Please design the plate that closes the service opening in a measuring machine's stand and carries its connections. All positions are from the opening's centre, seen from outside, x right and y up.

- Opening 240 x 260, in 1 mm steel sheet, with M4 nuts at (±130, ±140).
- Air unit outside, 1.3 kg: two M5 screws from behind at (±80, 95).
- Panel sockets M20 at (-100, -105) and M25 at (-55, -105).
- Rubber grommet for a 46 mm hole at (90, -25), and below it a lead clamp with M3 screws at (65, -95) and (115, -95).
- Circuit board inside, on M3 standoffs with 4 mm studs, at x = -105.5 and 35.5, y = -55.5 and 45.5.

People will push plugs in and pull on leads. Indoor use. We build 60 a year.

A flat sheet does all of this, so the plate is laser-cut from 5052 aluminium and powder coated, without a bend. It measures 280 x 300, which laps the opening by 20 mm all round and leaves 10 mm from the M4 screws to the edge.

Thickness is set by the small threads. At 4 mm an M3 thread has 4 / 0.5 = 8 turns, so standoffs and lead clamp screw straight into the plate with no nuts behind. It also equals the length of the standoffs' studs, which end flush.

The socket holes are 20.3 and 25.3 mm, and the air unit's screws pass through 5.5 mm holes. The laser cuts the large openings; the six M3 holes are drilled and tapped in a jig, so that the threads are clean. The corners have a 6 mm radius, and the outer edges are broken by 0.25 mm on both sides, for hands and for the coating.

The model, in build123d:

```python
"""Service plate."""

import math
from functools import cache
from typing import NamedTuple
from build123d import *

SHEET_EDGE = 0.25  # sheet too large for the tumbler has its cut edges broken so much with a brush before it is coated
SERVICE_W = 280
SERVICE_H = 300
SERVICE_T = 4
SERVICE_LAP = 20
SERVICE_SOCKETS = {"Controller": (-100, -105), "Signal": (-55, -105)}
SOCKET_M = {"Controller": 20, "Signal": 25, "Probe": 14}  # power and signal plugs differ, so that neither fits the other's socket
GROMMET_AT = (90, -25)
GROMMET_D = 46
AIR_UNIT_Y = 95
AIR_UNIT_SCREWS = 80
INTERLOCK_AT = (-35, -5)
INTERLOCK_SIZE = (150, 110)
BOARD_T = 1.6
BOARD_HOLE = 3.2
BOARD_HOLE_IN = 4.5
BOARD_LIFT = 8
CABLE_CLAMP = (62, 10, 11)
CABLE_CLAMP_SCREW = 25
PITCH = {2: 0.4, 3: 0.5, 4: 0.7, 5: 0.8, 6: 1, 8: 1.25, 12: 1.75}
CLEAR = {3: 3.4, 4: 4.5, 5: 5.5, 6: 6.6, 8: 9}
CAP_HEAD = {3: (5.5, 2.5), 4: (7, 3), 5: (8.5, 4), 8: (13, 6)}  # ISO 4762: head, key
DRILL_POINT = math.tan(math.radians(31))
EX, EY, EZ = Vector(1, 0, 0), Vector(0, 1, 0), Vector(0, 0, 1)
UP = (Align.CENTER, Align.CENTER, Align.MIN)
CUT = Mode.SUBTRACT


class Bore(NamedTuple):
    """A hole from `at`, drilled `along`. With a pitch it is tapped; sink is a counterbore's diameter and depth."""
    at: Vector
    along: Vector
    d: float
    depth: float
    through: bool = True
    pitch: float = 0
    sink: tuple = (0, 0)
    reamed: bool = False

    @property
    def core(self):
        return round(self.d - self.pitch - 0.2 * self.reamed + 1e-6, 1)

    @property
    def drilled(self):
        return self.depth + (3 * self.pitch + 1.5 * self.reamed) * (not self.through)


def plain(at, along, d, depth, **more):
    return Bore(Vector(at), along, d, depth, **more)


def clear(at, along, m, depth, sink=0):
    return Bore(Vector(at), along, CLEAR[m], depth, sink=(CAP_HEAD[m][0] + (1.5 if m % 2 else 1), sink) if sink else (0, 0))


def tapped(at, along, m, depth, through=False, pitch=0, **more):
    return Bore(Vector(at), along, m, depth, through, pitch or PITCH[m], **more)


def frame(at, z, x=None):
    return Plane(Vector(at), x_dir=x, z_dir=z).location


def point(place, *xyz):
    return (place * Pos(*xyz)).position


def turn(place, way):
    return point(place, way) - place.position


def moved(holes, place):
    return [h._replace(at=point(place, h.at), along=turn(place, h.along)) for h in holes]


def behind(holes, place, m, depth, through=False, gap=0):
    """The threads that take the screws of a piece standing at `place`."""
    return [tapped(h.at + h.along * (h.depth + gap), h.along, m, depth, through) for h in moved(holes, place)]


def drill(holes):
    for h in holes:
        with Locations(frame(h.at, h.along)):
            Cylinder(h.d / 2, h.depth, align=UP, mode=CUT)
            if h.sink[1]:
                Cylinder(h.sink[0] / 2, h.sink[1], align=UP, mode=CUT)
            if not h.through:
                Cylinder(h.core / 2, h.drilled, align=UP, mode=CUT)
                with Locations((0, 0, h.drilled)):
                    Cone(h.core / 2, 0, h.core / 2 * DRILL_POINT, align=UP, mode=CUT)


def outline(plane, corners):
    """A sketch through corners (u, v), or (u, v, radius) where they are round."""
    with BuildSketch(plane) as sketch:
        Polygon(*[c[:2] for c in corners], align=None)
        for c in corners:
            if len(c) > 2 and c[2] > 0:
                fillet(sketch.vertices().sort_by_distance((*c[:2], 0))[0], c[2])
    return sketch.sketch


def slab(axis, span, corners, mode=Mode.ADD):
    """Extrudes an outline along x (drawn in y, z), y (in x, z) or z (in x, y)."""
    plane, way = {"x": (Plane.YZ.offset(span[0]), EX), "y": (Plane.XZ.offset(-span[0]), EY), "z": (Plane.XY.offset(span[0]), EZ)}[axis]
    extrude(outline(plane, corners), span[1] - span[0], dir=way, mode=mode)


def oblong(u, v, radius=0):
    return [(u[0], v[0], radius), (u[1], v[0], radius), (u[1], v[1], radius), (u[0], v[1], radius)]


def about(size, middle=0):
    return middle - size / 2, middle + size / 2


def break_edges(sheet, thickness, width):
    """Chamfers a sheet's cut edges on both sides. With no width it stays as the laser leaves it."""
    if width:
        rims = sheet.faces().filter_by(lambda face: 2 * face.area < thickness * sum(edge.length for edge in face.edges()))
        skin = {edge for face in sheet.faces() - rims for edge in face.edges()}
        chamfer([edge for edge in rims.edges() if edge in skin], width)


def board_holes(size):
    return [plain((sx * (size[0] / 2 - BOARD_HOLE_IN), sy * (size[1] / 2 - BOARD_HOLE_IN), BOARD_T), -EZ, BOARD_HOLE, BOARD_T) for sx in (-1, 1) for sy in (-1, 1)]


CABLE_CLAMP_SCREWS = [clear((s * CABLE_CLAMP_SCREW, 0, CABLE_CLAMP[2]), -EZ, 3, CABLE_CLAMP[2], 4) for s in (-1, 1)]
SERVICE_SCREWS = [clear((sx * (SERVICE_W - SERVICE_LAP) / 2, sy * (SERVICE_H - SERVICE_LAP) / 2, SERVICE_T), -EZ, 4, SERVICE_T) for sx in (-1, 1) for sy in (-1, 1)]
INTERLOCK = frame((*INTERLOCK_AT, -BOARD_LIFT), -EZ, -EX)
AIR_UNIT = Pos(0, AIR_UNIT_Y, SERVICE_T)
AIR_UNIT_THREADS = [tapped((s * AIR_UNIT_SCREWS, 0, 0), EZ, 5, 10) for s in (-1, 1)]
AIR_UNIT_HOLES = [clear(h.at - EZ * SERVICE_T, EZ, 5, SERVICE_T) for h in moved(AIR_UNIT_THREADS, AIR_UNIT)]
SERVICE_CLAMP = Pos(GROMMET_AT[0], GROMMET_AT[1] - 70, SERVICE_T)
INTERLOCK_THREADS = behind(board_holes(INTERLOCK_SIZE), INTERLOCK, 3, SERVICE_T, True, BOARD_LIFT)
SERVICE_THREADS = INTERLOCK_THREADS + behind(CABLE_CLAMP_SCREWS, SERVICE_CLAMP, 3, SERVICE_T, True)


@cache
def make_service_plate(edge=SHEET_EDGE):
    with BuildPart() as plate:
        slab("z", (0, SERVICE_T), oblong(about(SERVICE_W), about(SERVICE_H), 6))
        break_edges(plate, SERVICE_T, edge)
        drill([plain((*p, 0), EZ, SOCKET_M[kind] + 0.3, SERVICE_T) for kind, p in SERVICE_SOCKETS.items()] + [plain((*GROMMET_AT, 0), EZ, GROMMET_D, SERVICE_T)])
        drill(SERVICE_SCREWS + AIR_UNIT_HOLES + SERVICE_THREADS)
    return plate.part


result = make_service_plate()
```
